Each time a crane's boom extends, an energy chain with four hoses is pulled along by a pipe carrier. The chain's moving end sits below the carrier's foot, so something must link the two. Datum: the middle of the chain's end bracket, 1 mm below its lower edge; y points away from the carrier's web, z up.

- Bracket: 42 mm deep, 24 mm high, M6 threads at y = ±11, z = 12.5 mm.
- Carrier flange: M6 threads at y = −30 mm, z = 130 and 150 mm. The flange starts at least 85 mm up.
- The two faces look at each other, 6 mm apart.
- Load: about 100 N from chain and hoses, with jolts.
- It must unscrew for changing a chain.
- 180 a year.

With 6 mm between the two faces, a flat 6 mm plate fits between them without a fold or spacer. It is laser cut from S355 and powder coated.

The foot is as wide as the bracket, 42 mm, and stays so up to 50 mm. From there the outline leans over to a head on the flange, which narrows from 45 mm to 30 mm and ends at 162 mm, 12 mm above the top screw. The slanted waist keeps the way between the two screw pairs short and straight. All corners have a 5 mm radius, as hoses move nearby.

Four 6.6 mm clearance holes take M6 screws, since both neighbours have the threads. The chain's screws go in from the flange's side; their heads stand clear because the flange starts higher up. Two screws in each pair keep the plate from turning.

The part in build123d (millimetres):

```python
"""Chain hanger, drawn flat from the brief's datum: x and y here are the brief's y and z, and the thickness grows toward the carrier's flange."""

from build123d import *

LIGHT = 6
CLEAR = {3: 3.4, 4: 4.5, 6: 6.6, 8: 9, 10: 11, 12: 13.5, 16: 17.5, 20: 22}
CHAIN = (192, 42, 10, 4, 46)
CHAIN_END = 25
HANGER_CHAIN_SCREWS, HANGER_SCREWS = [(s * 11, CHAIN_END / 2) for s in (-1, 1)], [(-30, 130), (-30, 150)]  # from the foot of a chain's moving leg


def outline(points):
    """A polygon; a third number rounds that corner."""
    with BuildSketch(mode=Mode.PRIVATE) as shape:
        Polygon(*[p[:2] for p in points], align=None)
        for x, y, radius in (p for p in points if len(p) == 3):
            fillet(shape.vertices().sort_by_distance((x, y, 0))[0], radius)
    return shape.sketch


def plate(t, edge, holes=None, windows=None):
    """A flat piece. edge: corners, or a diameter; holes: {diameter: centres}; windows: {(width, height, corner radius): centres}."""
    with BuildPart() as piece:
        with BuildSketch():
            if isinstance(edge, list):
                add(outline(edge))
            else:
                Circle(edge / 2)
            for d, centres in (holes or {}).items():
                with Locations(*centres):
                    Circle(d / 2, mode=Mode.SUBTRACT)
            for size, centres in (windows or {}).items():
                with Locations(*centres):
                    RectangleRounded(*size, mode=Mode.SUBTRACT)
        extrude(amount=t)
    return piece.part


half, (y, low), (_, high) = CHAIN[1] / 2, *HANGER_SCREWS
edge = [(-half, 0), (half, 0), (half, 2 * CHAIN_END), (y + 15, high + 12), (y - 15, high + 12), (y - 15, low - 14), (-half, 2 * CHAIN_END)]

result = plate(LIGHT, [(*corner, 5) for corner in edge], {CLEAR[6]: HANGER_CHAIN_SCREWS + HANGER_SCREWS})
```
